A plunger is wanted for the straightening spring of a prosthetic knee. It slides 11.7 mm at each step in a 16 mm bore in an aluminium body, with no oil.

Measure from the axis of its cross pin, a 4 × 12 mm steel dowel that it must hold. A flat rod pushes on that pin from above. The rod is 4 mm thick and its eye has a radius of 3.6 mm. It leans fore and aft, 4° in swing and up to 13° at worst.

The coil spring below is 15.5 mm outside, of 2 mm wire, and its top end stands 5.5 mm below the pin. It pushes with 95 N at rest and up to about 195 N, and must stay centred. The bore's lower end lies 14.3 mm below the pin when the leg is straight. One goes into each of 1,500 knees a year.

Sliding dry on aluminium at each step rules out a metal plunger, which would gall. Acetal slides well and takes up little water. The part is round, so it is turned, then slotted and cross drilled.

The diameter is 15.85 mm, for 0.15 mm of play. The body is 9.3 mm long, with the pin 3.8 mm below its top. The rod's side push, at most 195 × tan 13° = 45 N, then acts within the guided length and does not cock the plunger. At the bottom of the swing stroke the pin is still 2.6 mm above the end of the bore.

The slot is 4.5 mm wide, 12 mm long and 8 mm deep. It clears the rod's eye by 0.6 mm and lets the rod lean. The pin is pressed into a 3.97 mm hole.

An 11 mm pilot, 3 mm long, centres the spring, whose inside is 11.5 mm. It also leaves 4.3 mm of acetal under the slot.

The model, in FreeCAD:

```python
"""Assist plunger. z = 0 is its top, 3.8 mm above the axis of the cross pin; z points up, and the pin runs along x."""

import FreeCAD as App
import Part
from FreeCAD import Vector

PLUNGER_D, PLUNGER_PLAY, PLUNGER_LENGTH, PLUNGER_EDGE = 16, 0.15, 9.3, 0.6
WRIST_DROP = 3.8
PIN_HOLE_D = 3.97
ROD_SLOT, PLUNGER_SLOT_LENGTH, PLUNGER_SLOT_DEPTH = 4.5, 12, 8
SPRING_PILOT_D = 11
SPRING_PILOT = 3


def turned(*points):
    """The half section (radius, z) of a round piece."""
    corners = [Vector(r, 0, z) for r, z in points]
    return Part.Face(Part.makePolygon(corners + corners[:1]))


def slot(length, width):
    """A slot along y, centred on the origin, of the given overall length."""
    r, y = width / 2, (length - width) / 2
    return Part.Face(Part.Wire([
        Part.LineSegment(Vector(r, -y, 0), Vector(r, y, 0)).toShape(),
        Part.Arc(Vector(r, y, 0), Vector(0, y + r, 0), Vector(-r, y, 0)).toShape(),
        Part.LineSegment(Vector(-r, y, 0), Vector(-r, -y, 0)).toShape(),
        Part.Arc(Vector(-r, -y, 0), Vector(0, -y - r, 0), Vector(r, -y, 0)).toShape(),
    ]))


def assist_plunger_section():
    """From the tip of the spring's pilot up to the top."""
    r, pilot, tip = (PLUNGER_D - PLUNGER_PLAY) / 2, SPRING_PILOT_D / 2, -PLUNGER_LENGTH - SPRING_PILOT
    return [(pilot - 0.6, tip), (pilot, tip + 0.6), (pilot, -PLUNGER_LENGTH), (r - PLUNGER_EDGE, -PLUNGER_LENGTH), (r, PLUNGER_EDGE - PLUNGER_LENGTH), (r, 0)]


section = turned((0, -PLUNGER_LENGTH - SPRING_PILOT), *assist_plunger_section(), (0, 0))
plunger = section.revolve(Vector(0, 0, 0), Vector(0, 0, 1), 360)
plunger = plunger.cut(slot(PLUNGER_SLOT_LENGTH, ROD_SLOT).extrude(Vector(0, 0, -PLUNGER_SLOT_DEPTH)))
plunger = plunger.cut(Part.makeCylinder(PIN_HOLE_D / 2, 2 * PLUNGER_D, Vector(-PLUNGER_D, 0, -WRIST_DROP), Vector(1, 0, 0)))

result = plunger
Part.show(result)
```
